Here's a planet gear for the fast stage of a hoist's reducer. It runs between a sun of 17 teeth and a ring gear of 91, both module 1 with 20 degree pressure angle, on a circle of 27 mm radius. Three share the load.

Each turns on a fixed 10 mm pin through a drawn-cup needle bearing, 14 mm outside and 10 mm long. The carrier's faces are 11.2 mm apart, and a 0.5 mm bronze washer goes on each side; leave a little end play.

The sun brings 2.9 N m at the greatest load, and 5 N m when the holding brake grips. The planet turns at about 1,100 rpm on its pin, in grease. 600 a year.

Sun and ring fix the tooth count: (91 - 17)/2 = 37, which is a pitch circle of 37 mm and 39 mm over the tips. The washers take 1 mm of the 11.2, so a width of 10 mm leaves 0.1 mm of play on each side and matches the bearing's length.

The worst tooth load comes from the brake: 5 N m/(3 × 8.5 mm) = 196 N. Over 10 mm of module 1 tooth that is roughly 50 MPa in bending. Sun and ring press on opposite flanks, so each tooth bends both ways, but 50 MPa is little even for that. Wear matters more than strength: against the sun the flanks bear a contact pressure of about 470 MPa at the greatest load and 610 MPa from the brake, more than soft steel stands for long. So it is 16MnCr5, turned, hobbed and case-hardened, with the bore ground afterwards.

The bore is 13.98 mm, a press fit that also gives the thin needle cup its round shape, with 0.3 mm chamfers to lead it in. About 10 mm of steel remain between bore and tooth root. The teeth are cut 0.08 mm thin for backlash.

CAD program (FreeCAD, mm):

```python
"""Input planet."""

import math
import FreeCAD as App
import Part
from FreeCAD import Vector

MODULE = 1
PLANET_TEETH = 37
BACKLASH = 0.08
CUP_SEAT = 13.98
INPUT_PLANET_W = 10


def polar(radius, angle):
    return Vector(radius * math.cos(math.radians(angle)), radius * math.sin(math.radians(angle)), 0)


def spun(section):
    """Turned piece round Z, from corners (diameter, z)."""
    points = [Vector(d / 2, 0, z) for d, z in section]
    face = Part.Face(Part.makePolygon(points + points[:1]))
    return face.revolve(Vector(0, 0, 0), Vector(0, 0, 1), 360)


def teeth_outline(teeth):
    """Involute teeth of 20 degrees, the first on +x."""
    pitch = MODULE * teeth / 2
    base = pitch * math.cos(math.radians(20))
    tip, root = pitch + MODULE, pitch - 1.25 * MODULE
    thick = math.pi * MODULE / 2 - BACKLASH

    def involute(r):
        a = math.acos(min(base / r, 1))
        return math.tan(a) - a

    def half(r):
        return math.degrees(thick / 2 / pitch + involute(pitch) - involute(r))

    low = max(root, base)
    flank = (low, (2 * low + tip) / 3 + 0.15 * MODULE, tip)
    edges = []
    for k in range(teeth):
        at, step = 360 * k / teeth, 360 / teeth
        rise = [polar(r, at - half(r)) for r in flank]
        fall = [polar(r, at + half(r)) for r in flank[::-1]]
        edges += [Part.Arc(*rise).toShape(), Part.makeLine(rise[-1], fall[0]), Part.Arc(*fall).toShape()]
        floor = [fall[-1], polar(root, at + half(low)), polar(root, at + step - half(low)), polar(low, at + step - half(low))]
        floor = floor if low > root else floor[1:3]
        edges += [Part.makeLine(a, b) for a, b in zip(floor, floor[1:])]
    return Part.Face(Part.Wire(edges))


def planet(width):
    gear = teeth_outline(PLANET_TEETH).extrude(Vector(0, 0, width))
    seat = spun([(0, 0), (CUP_SEAT + 0.6, 0), (CUP_SEAT, 0.3), (CUP_SEAT, width - 0.3), (CUP_SEAT + 0.6, width), (0, width)])
    return gear.cut(seat)


result = planet(INPUT_PLANET_W)
Part.show(result)
```
